Three powered leg joints of a robot each need a pin. A knuckle 27.9 mm wide with a 15 mm bore sits between two fork cheeks, which are 30 mm apart and 54 mm over the outside. A slot 12.3 mm wide runs across the middle of the bore and leaves the knuckle two lugs, each 7.8 mm wide. Each cheek holds a needle bearing 12 mm long without an inner ring, for a 15 mm shaft. The joint carries up to 14.6 kN. The pin must turn with the knuckle, which has an M4 thread in its side, 10 mm from the middle toward the sensor. That sensor, 4 mm thick with a flatted 6 mm bore, lies on one cheek's outer face and must read the knuckle's angle. Technicians should be able to change the pin in place.

The needles run straight on the pin, so its surface is a bearing race. I turn it from 16MnCr5, case-harden it and grind it to 14.99 mm, which still slides into the knuckle by hand.

Each bearing takes 7.3 kN, and its middle lies 11 mm outside the middle of the knuckle's lug. That bends the pin with 80 N m, or 241 MPa at 15 mm, which is still easy for this steel.

A notch 0.5 mm deep and 4.6 mm wide takes the tip of an M4 set screw. It holds the pin along its axis and fixes its angle. The body is 53.6 mm long and ends 0.2 mm inside each cheek. Beyond it a 6 mm stub with a flat turns the sensor, so the reading follows the knuckle. The far end has a taper 1.1 mm long that leads the pin through the needles.

The model, in CadQuery:

```python
"""Large hinge pin. It slides in by hand, and is the race of both needle bearings. A set screw on its notch holds it in the knuckle and clocks the stub that turns the potentiometer."""

import cadquery as cq

LEAD_IN = 0.4
SLIP = 0.01
LARGE_HINGE = dict(pin=15, wide=54, lock=(4, 8, 10))
PIN_FLAT = 0.5
POT = dict(t=4, shaft=6, flat=0.5)

h = LARGE_HINGE

r, half, stub, (m, _, at) = (h["pin"] - SLIP) / 2, h["wide"] / 2 - 0.2, POT["shaft"] / 2, h["lock"]
top = half + POT["t"] + 0.2

part = (
    cq.Workplane("XZ")
    .polyline([(0, -half), (r - LEAD_IN, -half), (r, 1.1 - half), (r, half - 0.3), (r - 0.3, half), (stub, half), (stub, top - 0.3), (stub - 0.3, top), (0, top)])
    .close()
    .revolve(360, (0, 0, 0), (0, 1, 0))
)

notch = (
    cq.Workplane("XY")
    .box(h["pin"] / 2, h["pin"], m + 0.6, centered=(False, True, True))
    .translate((h["pin"] / 2 - PIN_FLAT, 0, at))
)

# The flat by which a shaft's stub turns its potentiometer.
stub_flat = (
    cq.Workplane("XY")
    .box(2 * POT["shaft"], POT["shaft"], POT["t"], centered=(True, False, False))
    .translate((0, POT["flat"] - stub - POT["shaft"], half + 0.4))
)

result = part.cut(notch).cut(stub_flat)
```
